- Holds a ring light round the lens of a measuring camera. It must come off by hand, without tools.
- Datum: a shoulder 64 mm across, facing down. Below it stands a spigot 43.96 mm across and 9 mm long.
- Lamp board: 85 mm across, 1.6 mm thick. Diffuser: 85 mm across, 2 mm thick. Three M3 spacers, 5 mm long, hold both on a 37 mm radius.
- Lamp lead: 3 mm cable from above, 38 mm from the axis, midway between two of the evenly spaced spacers, in an 8 mm grommet.
- The lens focuses 88 mm below the shoulder. Keep the housing within 25 mm of the shoulder, to leave room over the part.
- Stray reflections disturb the picture.
- 60 a year.

The lamp parts decide the size. A room of 86 mm bore leaves 0.5 mm round board and diffuser, and a 3 mm wall brings the outside to 92 mm. The room is 10.5 mm deep, enough for board, spacers, diffuser and screw heads, which end just inside the rim.

Above it lies a 9.5 mm roof with a 44 mm hole that slides onto the spigot. The roof is this thick for two reasons: it takes a radial M4 thumb screw, which releases the ring by hand, and it gives the three spacers blind M3 threads. The whole housing is 20 mm high, so 68 mm remains down to the plane in focus.

It is turned from 6061 aluminium, with outside and lamp room in one chucking so that they run true. An 8 mm hole takes the grommet. Black anodising keeps reflections down.

The part in OpenSCAD (millimetres):

```openscad
// Ring housing. z points up along the lens's axis; the shoulder that it seats on lies at z = -192.

$fn = 96;
eps = 0.01;

PITCH = 0.5;  // of the M3 thread
LEAD_IN = 0.5;
COLLAR_SPIGOT = 44;
RING_D = 92;
RING_Z = [-212, -192];
RING_ROOF = -201.5;
RING_BORE = 86;
RING_CHAMFER = 2;
LAMP_LEAD_R = 38;
LAMP_LEAD_ANGLE = 135;
GROMMET_D = 8;
SLIP = 0.04;
BOARD_T = 1.6;

THUMB_SCREW_D = 4;
THUMB_SCREW_L = 25;
THUMB_SCREW_Z = -197;

LAMP_POST_D = 3;
LAMP_POST_R = 37;
LAMP_POST_STUD = 6;
LAMP_POST_ANGLES = [60, 180, 300];  // from the lamp's lead, clockwise seen from above

module hole(d, span) {
    translate([0, 0, span[0]])
        cylinder(d = d, h = span[1] - span[0]);
}

// Threads at their major diameter; a blind one is drilled three pitches deeper.
module tapped_hole(size, pitch, mouth, depth) {
    hole(size, [mouth, mouth + depth]);
    hole(size - pitch, [mouth, mouth + depth + 3 * pitch]);
}

// The origin is where the tip bears.
module set_screw_hole(size, length) {
    hole(size, [-1, length + 6]);
}

// A profile of (radius, z) corners, revolved about z.
module ring_body() {
    low = RING_Z[0];
    top = RING_Z[1];
    r = RING_D / 2;
    bore = COLLAR_SPIGOT / 2;
    inner = RING_BORE / 2;

    rotate_extrude($fn = 192)
        polygon([
            [inner + LEAD_IN, low],
            [inner, low + LEAD_IN],
            [inner, RING_ROOF],
            [bore, RING_ROOF],
            [bore, top - LEAD_IN],
            [bore + LEAD_IN, top],
            [r - RING_CHAMFER, top],
            [r, top - RING_CHAMFER],
            [r, low + LEAD_IN],
            [r - LEAD_IN, low]
        ]);
}

difference() {
    ring_body();

    // The lamp's lead
    rotate([0, 0, LAMP_LEAD_ANGLE])
        translate([LAMP_LEAD_R, 0, 0])
            hole(GROMMET_D, [RING_ROOF - eps, RING_Z[1] + eps]);

    // Thumb screw
    translate([0, -(COLLAR_SPIGOT - SLIP) / 2, THUMB_SCREW_Z])
        rotate([90, 0, 0])
            set_screw_hole(THUMB_SCREW_D, THUMB_SCREW_L);

    // The standoffs that the lamp's screws go into
    for (a = LAMP_POST_ANGLES)
        rotate([0, 0, LAMP_LEAD_ANGLE - a])
            translate([LAMP_POST_R, 0, 0])
                tapped_hole(LAMP_POST_D, PITCH, RING_ROOF - BOARD_T, ceil(LAMP_POST_STUD + 2 * PITCH));
}
```
